Design the closing disc of a hand-operated vacuum valve. Heights are measured up from its sealing face.

- Seat: flat, 59 mm bore, at the foot of a 73 mm barrel with a 0.8 mm corner radius. The disc also passes a 72 mm throat when it is pulled out for service.
- Seal: FKM O-ring 60 x 3 mm. It must stay on the disc when the valve opens, trap no gas, and be squeezed 20 to 25% before metal meets metal.
- Bellows: edge-welded, 64 mm outside, 41 mm bore. Its thin end foil joins the disc at 8.5 mm height.
- Stem: stands at 8.5 mm height inside the bellows; foot 22 mm outside, 16 mm bore.
- Loads: 1 bar from either side, up to 5 kN when overtightened.
- Air inside the bellows, 1e-9 mbar outside; 150 °C bake.

Everything around the disc is welded on or sealed against, so it is one turned piece of 304L. At 70 mm it has 1.5 mm a side in the barrel and 1 mm in the throat, and 0.8 mm chamfers help it past edges.

The O-ring lies in a 60° dovetail 2.3 mm deep, which leaves 0.7 mm, or 23%, of squeeze. With its lips rounded, the groove narrows to 2.7 mm, so the 3 mm cord snaps in and stays. A slot 1.6 mm wide crosses the groove and vents the pockets on both sides of the ring. It is 1.9 mm deep and so stops 0.4 mm short of the floor, where the ring seals.

The bellows meets a lip 0.5 mm thick, set off by a 1.5 mm gap. A thin lip melts along with thin foil; the solid disc would draw the heat away. A 15.94 mm spigot centres the stem.

At 5 kN the stem's foot bends the 8.5 mm thick middle with about 780 N mm per mm of width, so 6 × 780 / 8.5² = 65 MPa.

The model, in FreeCAD:

```python
"""Poppet."""

import FreeCAD as App
import Part
from FreeCAD import Vector
from math import radians, sin, tan

EDGE = 0.5
RUN = 0.06  # play of running fits
BELLOWS_D = 64
LIP_T, LIP_GAP, LIP_ROOT_D = 0.5, 1.5, 61  # weld lips for the bellows
POPPET_D, POPPET_T, POPPET_CHAMFER = 70, 6.5, 0.8
POPPET_H = POPPET_T + LIP_GAP + LIP_T
FOOT_BORE = 16
FOOT_SPIGOT = 3
SEAT_SEAL_BORE = 60
CORD = 3
DOVETAIL_R = (SEAT_SEAL_BORE + CORD) / 2
DOVETAIL_THROAT, DOVETAIL_DEPTH, DOVETAIL_ANGLE, DOVETAIL_LIP_R, DOVETAIL_CORNER = 2.4, 2.3, 60, 0.2, 0.4
NOTCH_W = 1.6
NOTCH_L = 8
DOVETAIL_NOTCH = 1.9


def section(*corners):
    """Half section in the XZ plane through (r, z), or (r, z, "fillet" or "chamfer", size) where the corner is broken."""
    points = [Vector(corner[0], 0, corner[1]) for corner in corners]
    ends = []  # start, end and edges of each corner
    for i, (point, corner) in enumerate(zip(points, corners)):
        if len(corner) == 2:
            ends.append((point, point, []))
            continue
        finish, size = corner[2:]
        back = (points[i - 1] - point).normalize()
        ahead = (points[(i + 1) % len(points)] - point).normalize()
        half_angle = back.getAngle(ahead) / 2
        setback = size / tan(half_angle) if finish == "fillet" else size
        start, end = point + back * setback, point + ahead * setback
        if finish == "fillet":
            middle = point + (back + ahead).normalize() * (size / sin(half_angle) - size)
            broken = Part.Arc(start, middle, end).toShape()
        else:
            broken = Part.LineSegment(start, end).toShape()
        ends.append((start, end, [broken]))
    edges = []
    for i, (start, end, broken) in enumerate(ends):
        edges.append(Part.LineSegment(ends[i - 1][1], start).toShape())
        edges.extend(broken)
    return Part.Face(Part.Wire(edges))


def dovetail():
    """Half section of the seat seal's groove; it runs on below the poppet's face."""
    throat = DOVETAIL_THROAT / 2
    floor = throat + DOVETAIL_DEPTH / tan(radians(DOVETAIL_ANGLE))
    flank = [(floor, -EDGE), (floor, 0), (throat, 0, "fillet", DOVETAIL_LIP_R), (floor, DOVETAIL_DEPTH, "fillet", DOVETAIL_CORNER)]
    return section(*[(DOVETAIL_R + side * half, *rest) for side in (1, -1) for half, *rest in flank[::side]])


def revolved(face):
    """Full turn about the poppet's axis."""
    return face.revolve(Vector(0, 0, 0), Vector(0, 0, 1), 360)


lip, spigot, top = POPPET_H - LIP_T, (FOOT_BORE - RUN) / 2, POPPET_H + FOOT_SPIGOT
poppet = revolved(section((0, 0), (POPPET_D / 2, 0, "chamfer", POPPET_CHAMFER), (POPPET_D / 2, POPPET_T, "chamfer", POPPET_CHAMFER), (LIP_ROOT_D / 2, POPPET_T),
                          (LIP_ROOT_D / 2, lip), (BELLOWS_D / 2, lip), (BELLOWS_D / 2, POPPET_H), (spigot, POPPET_H), (spigot, top, "chamfer", EDGE), (0, top)))
poppet = poppet.cut(revolved(dovetail()))

# the notch has a round inner end and runs out through the rim
notch_r = NOTCH_W / 2
inner = DOVETAIL_R + notch_r - NOTCH_L / 2
outer = inner + NOTCH_L
sides = Part.makePolygon([Vector(notch_r, inner, 0), Vector(notch_r, outer, 0), Vector(-notch_r, outer, 0), Vector(-notch_r, inner, 0)])
round_end = Part.Arc(Vector(-notch_r, inner, 0), Vector(0, inner - notch_r, 0), Vector(notch_r, inner, 0)).toShape()
notch = Part.Face(Part.Wire(sides.Edges + [round_end])).extrude(Vector(0, 0, DOVETAIL_NOTCH))
poppet = poppet.cut(notch)

result = poppet
Part.show(result)
```
